Four of these blanks grip the work in a lathe chuck; the setter bores them to suit each job. Build 4,800 a year, plus spares, as they are used up. Radii are from the chuck axis, jaws open.

- Seat: slide with serrations 1.5 mm x 60° across it, ending at 103 mm radius.
- Sideways location: a 13.94 mm wide tongue standing 3.4 mm above the jaw's underside.
- Clamping: two M12 x 30 cap screws at 67.5 and 92.5 mm radius, 42 kN each. Their tips must reach 14 mm below the underside.
- The jaws close 3.7 mm each. Unbored, all four must grip 40 mm stock.
- Grip 21.5 kN, or 43 kN on uneven stock, about 19 mm above the underside.
- Nothing may pass 130 mm radius. Mass counts against grip at speed.

A jaw that is bored away must be cheap and easy to cut, so it is C45 left soft, milled from sawn flat bar. The serrations are broached straight across.

The block is 95 x 35 x 38 mm. Its nose stands at 21.5 mm radius open and 17.8 mm shut. With a half width of 17.5 mm, four square noses close to 35.6 mm without touching. The outer end reaches 116.5 mm, and its corners just under 118 mm.

A groove 14 mm wide and 5 mm deep takes the tongue. The counterbores are 22 mm deep and leave 16 mm under the heads, so a 30 mm screw reaches 14 mm below. The heads lie 10 mm under the top, which leaves metal for boring steps.

At 43 kN the work tips the jaw with 43 x 19 = 820 N·m about the slide's outer end. The screws hold 42 x (35.5 + 10.5) = 1,930 N·m, so the teeth stay meshed.

CAD program (build123d, mm):

```python
"""Top jaw.

x runs outward from the nose, which stands 21.5 mm from the chuck axis with the jaws open; z runs up from the underside.
"""

from math import radians, tan
from build123d import *

EDGE = 0.5
PITCH, TOOTH_ANGLE, TOOTH_LAND, TOOTH_R = 1.5, 60, 0.25, 0.15
FLANK = tan(radians(TOOTH_ANGLE / 2))
TOOTH_DEEP = (PITCH - TOOTH_LAND) / 2 / FLANK  # to where the flanks would meet
SLOT_W = 14
JAW_SCREW_GAP = 25
TOP_L, TOP_W, TOP_H, TOP_GROOVE = 95, 35, 38, 5
TOP_HEEL = 24  # from the outer screw to the outer end
TOP_HOLES = (TOP_L - TOP_HEEL - JAW_SCREW_GAP, TOP_L - TOP_HEEL)
TOP_HOLE, TOP_CBORE, TOP_SEAT = 13, 19, 22
TOP_TEETH = [PITCH * (i + 0.5) for i in range(int(TOP_L / PITCH) + 1)]
OUTWARD = (Align.MIN, Align.CENTER, Align.MIN)


def corners(sketch, *points):
    """The sketch's corners at these points."""
    return [sketch.vertices().sort_by_distance((*p, 0))[0] for p in points]


def serration(places, tips, way):
    """Section of the vee grooves that are cut from the height of the tips, up (1) or down (-1)."""
    half = (PITCH - TOOTH_LAND) / 2
    with BuildSketch(mode=Mode.PRIVATE) as vee:
        Polygon((-way * half, 0), (way * half, 0), (0, way * TOOTH_DEEP), align=None)
        fillet(corners(vee, (0, way * TOOTH_DEEP)), TOOTH_R)
    with BuildSketch(Plane.XZ) as grooves:
        with Locations(*[(x, tips) for x in places]):
            add(vee.sketch)
    return grooves.sketch


with BuildPart() as jaw:
    Box(TOP_L, TOP_W, TOP_H, align=OUTWARD)
    chamfer(jaw.edges().filter_by(Axis.Z), EDGE)
    chamfer(jaw.edges().group_by(Axis.Z)[-1], EDGE)
    Box(TOP_L, SLOT_W, TOP_GROOVE, align=OUTWARD, mode=Mode.SUBTRACT)
    extrude(serration(TOP_TEETH, 0, 1), TOP_W, both=True, mode=Mode.SUBTRACT)
    with Locations(*[(x, 0, TOP_H) for x in TOP_HOLES]):
        CounterBoreHole(TOP_HOLE / 2, TOP_CBORE / 2, TOP_SEAT)
        CounterSinkHole(TOP_CBORE / 2, TOP_CBORE / 2 + EDGE, TOP_SEAT, 90)

result = jaw.part
```
